Two motor cables run inside a robot's cast forearm. A fitter has to reach them halfway along, through an opening in the side, and this part closes that opening.

The opening is a slot with round ends, 120 mm long and 60 mm wide. It lies in the middle of a flat raised pad of the same form, about 167 × 91 mm, in iron thick enough to tap. The forearm rolls over in use, so the part may hang face down, and it gets knocked by cartons. There is no oil behind it, and it needn't seal against water. The fitter should need one common key. Quantity: 1,200 a year.

Nothing presses on this cover but its own weight, about 0.19 kg, and an occasional knock. A flat laser-cut plate of 2 mm mild steel does that, painted black.

I give it the opening's form, 160 × 84 mm with round ends. That leaves 20 mm of overlap at the ends and 12 mm along the sides, and keeps the edge about 3.5 mm inside the raised pad, where a carton can't catch under it.

Four M5 screws hold it, at ±66 mm along and ±15 mm across. There they sit near the middle of the land at the round ends, about 9 mm from the opening's edge and 10 mm from the plate's. The 12 mm sides would leave a screw hole little metal. Since no seal has to be squeezed, no screws are needed along the sides.

The model, in build123d:

```python
"""Forearm hatch, drawn in its place on the forearm: X runs along the forearm's axis, and Y out through the opening.

The opening's middle is at x = 400, z = 0, and the raised pad's face, on which the plate lies, is y = 92.
"""

import math
from typing import NamedTuple
from build123d import *

X, Y, Z, ORIGIN = Vector(1, 0, 0), Vector(0, 1, 0), Vector(0, 0, 1), Vector(0, 0, 0)
BASE_HEIGHT = 1600
POSE = (54.5, 33.5, 28.5, 0, 28, 54.5)
METRIC = {3: (0.5, 3.4, 5.5, 2.5), 4: (0.7, 4.5, 7, 3), 5: (0.8, 5.5, 8.5, 4), 6: (1, 6.6, 10, 5), 8: (1.25, 9, 13, 6), 10: (1.5, 11, 16, 8),
          12: (1.75, 13.5, 18, 10), 16: (2, 17.5, 24, 14), 20: (2.5, 22, 30, 17), 24: (3, 30, 36, 19)}


def spot(axis, level, u, v):
    """The point (u, v) of the plane across an axis: (y, z) across X, (x, z) across Y, (x, y) across Z."""
    return Vector(level, u, v) if abs(axis.X) > 0.9 else Vector(u, level, v) if abs(axis.Y) > 0.9 else Vector(u, v, level)


def four(u, v, radius=None, centre=(0, 0)):
    """The corners of a rectangle, with their radius if it has one."""
    return [(centre[0] + a * u, centre[1] + b * v) + ((radius,) if radius else ()) for a, b in ((1, 1), (-1, 1), (-1, -1), (1, -1))]


def on(axis, level, points):
    return [spot(axis, level, *p[:2]) for p in points]


def point(frame, p):
    return (frame * Pos(Vector(p))).position


def heading(frame, way):
    return point(frame, Vector(way).normalized()) - frame.position


def standing(at, way, across=None):
    return Plane(origin=at, x_dir=across, z_dir=way).location


class Holes(NamedTuple):
    """Holes from their mouths along a way. kind: drill, ream, or tap (d is then the thread, depth its length)."""

    points: list
    way: Vector
    d: float
    depth: float
    kind: str = "drill"
    fine: float = 0

    @property
    def pitch(self):
        return self.fine or METRIC[self.d][0]

    @property
    def drilled(self):
        if self.kind == "tap":
            return round(self.d - self.pitch + 0.01, 1), math.ceil(self.depth + 2 * self.pitch)
        return round(self.d - (0.2 if self.d <= 13 else 0.5) * (self.kind == "ream"), 1), self.depth

    def at(self, frame):
        return self._replace(points=[point(frame, p) for p in self.points], way=heading(frame, self.way))

    def solids(self):
        d, depth = self.drilled
        thread = [(self.d / 2, 0), (self.d / 2, self.depth), (d / 2, self.depth)][: {"drill": 1, "ream": 2, "tap": 3}[self.kind]]
        tool = turned([(0, 0), *thread, (d / 2, depth), (0, depth + 0.3 * d)])
        return [standing(p, self.way) * tool for p in self.points]

    def threads(self):
        return [{"male": False, "d": self.d, "pitch": self.pitch, "from": list(p), "to": list(p + self.way * self.depth)} for p in self.points]


class Bolting(NamedTuple):
    """Screws whose heads bear at the points, through a grip, into the next piece."""

    m: int
    length: int
    points: list
    way: Vector
    grip: float

    at = Holes.at

    @property
    def clear(self):
        return Holes(self.points, self.way, METRIC[self.m][1], self.grip)

    @property
    def tapped(self):
        return self.through(math.ceil(self.length - self.grip + 2 * METRIC[self.m][0]))

    def through(self, depth):
        return Holes([p + self.way * self.grip for p in self.points], self.way, self.m, depth, "tap")


def arcs(corners, inset=0):
    """The corners (u, v, radius) of an outline, moved in by inset: the start, middle, end and signed radius of each one's arc."""
    points = [Vector(c[0], c[1]) for c in corners]
    sense = math.copysign(1, sum(a.cross(b).Z for a, b in zip(points, points[1:] + points[:1])))
    found = []
    for k, (p, corner) in enumerate(zip(points, corners)):
        a, b = (p - points[k - 1]).normalized(), (points[(k + 1) % len(points)] - p).normalized()
        turn = math.atan2(a.cross(b).Z, a.dot(b))
        side = math.copysign(1, turn)
        p = p + Z.cross(a + b) * (sense * inset / (1 + a.dot(b)))
        r = max(corner[2] - inset * side * sense, 1) if len(corner) > 2 else 0
        reach = r * math.tan(abs(turn) / 2)
        centre = p - a * reach + Z.cross(a) * (r * side)
        found.append((p - a * reach, centre + (p - centre).normalized() * r if r else p, p + b * reach, r * side))
    return found


def outline(corners, axis=Z, level=0, inset=0):
    """The sketch of an outline with rounded corners, across an axis."""
    bends = [[spot(axis, level, p.X, p.Y) for p in arc[:3]] for arc in arcs(corners, inset)]
    edges = []
    for before, (start, middle, end) in zip(bends[-1:] + bends, bends):
        edges += [Edge.make_line(before[2], start)] if (start - before[2]).length > 1e-6 else []
        edges += [Edge.make_three_point_arc(start, middle, end)] if (end - start).length > 1e-6 else []
    return Face(Wire(edges))


def turned(profile, at=ORIGIN, way=Z):
    """A profile (radius, height, corner radius) revolved about a way."""
    with BuildPart() as body:
        revolve(outline(profile, Y), Axis.Z)
    return standing(at, way) * body.part


def cut(*features):
    """Takes solids, holes and seats out of the piece that is being built."""
    for drilled in (False, True):
        tools = [tool for feature in features if isinstance(feature, Holes) == drilled for tool in feature.solids()]
        if tools:
            add(tools, mode=Mode.SUBTRACT)


def oval(u, v, centre=(0, 0)):
    return four(u / 2, v / 2, min(u, v) / 2, centre)


PEDESTAL = 900
FLOOR_PLATE = 1100
FLOOR_THICK = 20
DUCT, DUCT_LENGTH, DUCT_Y, DUCT_START = (30, 100, 2), 1200, -382, 200
TAIL_END = -610
TAIL_PLATE_THICK = 4
SOCKETS = {"Power socket": (50, 113.5, 50), "Signal socket": (-15, 113.5, 32), "Customer socket": (-68, 113.5, 32)}  # y, z, panel hole
SOCKET_ENDS = (22, 70)
JUNCTION_BOX = four(78, 87, 6)
JUNCTION_AT = (-513, 135, 108)
RECESS_FLOOR = 132
POWER_TRUNK = 22
BOARD_AT = (206, 582)
BOARD_THICK = 1.6
STANDOFF = 10
BOARD_PLUGS = {"bus": (42, -46), "resolvers": (0, -58), "battery": (42, 28)}
BATTERY_AT = (110, 572)
BLOCK = four(15, 55, 3, (193, 472))
HATCH, HATCH_X, HATCH_Y, HATCH_THICK = (160, 84), 400, 92, 2
HATCH_SCREWS = Bolting(5, 10, on(Y, HATCH_Y + HATCH_THICK, four(66, 15, centre=(HATCH_X, 0))), -Y, HATCH_THICK)


def plate_of(corners, axis, start, end, *features):
    with BuildPart() as plate:
        extrude(outline(corners, axis, start), end - start, dir=axis)
        cut(*features)
    return plate.part


BOARD_ON, BATTERY_ON = (standing(spot(Y, RECESS_FLOOR, *at), Y, across) for at, across in ((BOARD_AT, -Z), (BATTERY_AT, -X)))
BASE = Pos(0, 0, BASE_HEIGHT) * Rot(0, 0, 180)
FRAME = BASE * Rot(0, 0, POSE[0])
FLOOR = Location()
cables = []


def via(body, frame, *stops):
    """Points of a cable's route in a link's frame, each with its direction if that is given."""
    return [(body, point(frame, stop[:3]), heading(frame, stop[3]) if stop[3:] else None) for stop in stops]


def faired(route):
    """A route with a direction at every point."""
    chords = [ORIGIN, *((b[1] - a[1]).normalized() for a, b in zip(route, route[1:])), ORIGIN]
    return [(body, p, way or (chords[k] + chords[k + 1]).normalized()) for k, (body, p, way) in enumerate(route)]


def cable(d, finish, route):
    cables.append({"d": d, "finish": finish, "through": [[body, list(p), list(way)] for body, p, way in faired(route)]})


SOCKET_FRONT = TAIL_END - TAIL_PLATE_THICK - SOCKET_ENDS[1]
BOX_SIDE = JUNCTION_AT[0] - JUNCTION_BOX[0][0], JUNCTION_AT[1] + 24
FLOOR_CABLES = [(16, "#1c3478", (*BOX_SIDE, 120)), (POWER_TRUNK, "black", (SOCKET_FRONT, *SOCKETS["Power socket"][:2])), (16, "#1c3478", (SOCKET_FRONT, *SOCKETS["Signal socket"][:2]))]
for k, (d, colour, (x, y, z)) in enumerate(FLOOR_CABLES):
    duct = (PEDESTAL + DUCT[0]) / 2, DUCT_Y + 30 * (k - 1)
    cable(d, colour + " rubber", via("base", BASE, (x, y, z, -X))
          + via("base", FLOOR, (85 - x, -y - 50, 1615, -Z), (620 + 20 * k, -y - 170, 1510 - 25 * k), (550, duct[1] + 30, 1495 - 10 * k), (*duct, DUCT_START + DUCT_LENGTH, -Z), (*duct, DUCT_START - 50, -Z),
                (FLOOR_PLATE / 2 + 40, duct[1], FLOOR_THICK + d / 2, X)))
for name, d, y, z in (("bus", 5, 190, 516), ("resolvers", 8, 214, 498)):
    cable(d, "grey rubber", via("frame", FRAME, (BLOCK[0][0], y, z, X)) + via("frame", FRAME * BOARD_ON, (*BOARD_PLUGS[name], STANDOFF + BOARD_THICK, -Z)))

result = plate_of(oval(*HATCH, (HATCH_X, 0)), Y, HATCH_Y, HATCH_Y + HATCH_THICK, HATCH_SCREWS.clear)
```
